Outer cover of a single-hole drinking-water tap; 50,000 a year. Datum: worktop and spout axis, z up, x to the handle, y to the back.
- Sits at z 12 on a foot ring, over its 33.7 mm spigot, 8 mm tall. A 6.4 mm wide groove in the spigot, floor at y 13.5, must stop it turning. An M3 screw from the back at z 16.5 draws it down.
- Steadied by a 14 mm neck, z 91 to 97. A 9.5 mm spout turns through the top.
- Clears a 19.5 mm water barrel along x at z 63.5, from x -13.3 to 10, and a waste tube up to z 52, 12.6 mm from the axis.
- An 18.95 mm valve flange, x 10 to 19, enters from the side. It locates the cover sideways but must not carry vertical load. Its wrench is 21 mm across.
- A 27 mm handle hub starts at x 31.3.
- An M3 screw at z 88 is fitted from the back.
- Splashes and daily wiping.

This piece carries neither water nor clamp load, so it can be a thin shell. At 50,000 a year I die cast it in zinc, with walls of about 2 mm and draft on the cores, and finish it in brushed nickel.

The outside tapers from 37.5 mm at the foot to 25 mm at z 100. A 27 mm boss matches the hub and blends in with a 12 mm radius. The 34 mm foot bore drops over the spigot, and a 6 mm rib at the back enters the groove and gives the lower screw its thread length.

Under the roof a 14.1 mm sleeve fits the neck. The valve opening is a slot, 19.1 mm wide and 19.7 mm high: close sideways, with almost 0.4 mm free above and below, so the flange takes no vertical load. Outside it, a 23 mm recess admits the wrench. The top hole is 10.4 mm, which keeps the turning spout off the finish. A 3.6 mm hole at z 88 lets the upper screw through.

The part in FreeCAD (millimetres):

```python
"""Body."""

import FreeCAD as App
import Part
from FreeCAD import Vector
from math import radians, tan

WALL, DRAFT, CORE_DRAFT, EDGE_R = 2, 1, 2, 0.5  # die castings
BASE_H = 12
FOOT_D, WAIST_D, TOP_D = 37.5, 33.7, 25
WAIST_Z, TOP_Z, VALVE_Z = 56, 100, 63.5
BOSS_D, BOSS_X, BOSS_BLEND, TOP_HOLE = 27, 31, 12, 10.4
PILOT_W, PILOT_H = 19.1, 19.7  # guides the housing sideways only, so that it takes none of the clamp's pull
RECESS_D, RECESS_X = 23, 19  # room for the housing's socket wrench
FOOT_BORE, ROOF_D, SLEEVE_D, SLEEVE_WALL, SLEEVE_Z = 34, 21.5, 14.1, 1.5, 92
KEY_W = 6
KEY_Y = 13.7
BODY_SCREW_Z = 16.5
SEAM = 0.3
KEEPER_Z = 88
KEY_HOLE = 3.6
GRUB_D = 3
MOUTH_X = 10
NECK_D = 16.2
LEAD_IN = 0.4
ROOF_Z = TOP_Z - WALL
SLOPE, CORE_SLOPE = (tan(radians(angle)) for angle in (DRAFT, CORE_DRAFT))
X, Y, Z = Vector(1, 0, 0), Vector(0, 1, 0), Vector(0, 0, 1)


def turned(start, middle, end, *points):
    """An arc and the lines that close it, turned about the Z axis; all points are (x, z)."""
    start, middle, end, *points = (Vector(x, 0, z) for x, z in (start, middle, end, *points))
    arc = Part.Arc(start, middle, end).toShape()
    lines = Part.makePolygon([end, *points, start])
    return Part.Face(Part.Wire([arc, lines])).revolve(Vector(0, 0, 0), Z, 360)


def drafted(centres, radius, height):
    """A prism with rounded corners about the centres (counterclockwise), which widens upwards."""
    turn = 360 / len(centres)
    sections = []
    for z in (0, height):
        arcs = [
            Part.makeCircle(radius + z * SLOPE, Vector(x, y, z), Z, i * turn, (i + 1) * turn)
            for i, (x, y) in enumerate(centres)
        ]
        edges = []
        for arc, following in zip(arcs, arcs[1:] + arcs[:1]):
            edges += [arc, Part.makeLine(arc.Vertexes[-1].Point, following.Vertexes[0].Point)]
        sections.append(Part.Wire(edges))
    return Part.makeLoft(sections, True, True)


def body_outside():
    boss = Part.makeCylinder(BOSS_D / 2, BOSS_X, Vector(0, 0, VALVE_Z), X)
    body = turned(
        (-TOP_D / 2, TOP_Z),
        (-WAIST_D / 2, WAIST_Z),
        (-FOOT_D / 2, BASE_H),
        (0, BASE_H),
        (0, TOP_Z),
    )
    body = body.fuse(boss).removeSplitter()
    joint = [edge for edge in body.Edges if isinstance(edge.Curve, Part.BSplineCurve)]
    body = body.makeFillet(BOSS_BLEND, joint)
    top = max(body.Faces, key=lambda face: face.CenterOfMass.z)
    body = body.makeFillet(EDGE_R, top.Edges)
    front = max(body.Faces, key=lambda face: face.CenterOfMass.x)
    return body.makeChamfer(SEAM / 2, front.Edges)


def body_room():
    """The hollow of the body, with the sleeve for the waterway's neck and the key for the base ring."""
    deep = ROOF_Z - SLEEVE_Z
    mouth = SLEEVE_D / 2 + deep * CORE_SLOPE
    room = turned(
        (FOOT_BORE / 2, BASE_H + LEAD_IN),
        (WAIST_D / 2 - WALL, WAIST_Z),
        (ROOF_D / 2, ROOF_Z),
        (mouth + SLEEVE_WALL + deep * SLOPE, ROOF_Z),
        (mouth + SLEEVE_WALL, SLEEVE_Z),
        (mouth, SLEEVE_Z),
        (SLEEVE_D / 2, ROOF_Z),
        (0, ROOF_Z),
        (0, BASE_H),
        (FOOT_BORE / 2 + LEAD_IN, BASE_H),
    )
    # the rims of the roof and the sleeve
    rims = [edge for edge in room.Edges if len(edge.Vertexes) == 1 and edge.BoundBox.ZMin > WAIST_Z]
    room = room.makeFillet(EDGE_R, rims)

    corner = KEY_W / 2 - 2 * EDGE_R
    key = drafted(
        [(corner, corner), (-corner, corner), (-corner, -corner), (corner, -corner)],
        2 * EDGE_R,
        SLEEVE_Z - BASE_H,
    )
    return room.cut(key.translated(Vector(0, KEY_Y + KEY_W / 2, BASE_H)))


def boss_recess():
    depth = BOSS_X - RECESS_X
    recess = Part.makeCone(
        RECESS_D / 2 - depth * CORE_SLOPE, RECESS_D / 2, depth, Vector(RECESS_X, 0, VALVE_Z), X
    )
    floor = min(recess.Faces, key=lambda face: face.CenterOfMass.x)
    return recess.makeFillet(EDGE_R, floor.Edges)


def boss_pilot():
    offset = (PILOT_H - PILOT_W) / 2
    pilot = drafted([(0, offset), (0, -offset)], PILOT_W / 2, RECESS_X - MOUTH_X + LEAD_IN)
    # lay it along X, with its long side upright
    pilot.Placement = App.Placement(
        Vector(MOUTH_X - LEAD_IN, 0, VALVE_Z), App.Rotation(Vector(1, 1, 1), 120)
    )
    return pilot


top_hole = Part.makeCylinder(TOP_HOLE / 2, WALL, Vector(0, 0, ROOF_Z))

# holes for the body's screw, and for the key of the spout's
screw_hole = Part.makeCylinder(GRUB_D / 2, FOOT_D / 2, Vector(0, NECK_D / 2, BODY_SCREW_Z), Y)
keeper_hole = Part.makeCylinder(KEY_HOLE / 2, FOOT_D / 2, Vector(0, NECK_D / 2, KEEPER_Z), Y)

result = (
    body_outside()
    .cut(body_room())
    .cut(boss_recess())
    .cut(boss_pilot())
    .cut(top_hole)
    .cut(screw_hole)
    .cut(keeper_hole)
    .removeSplitter()
)
Part.show(result)
```
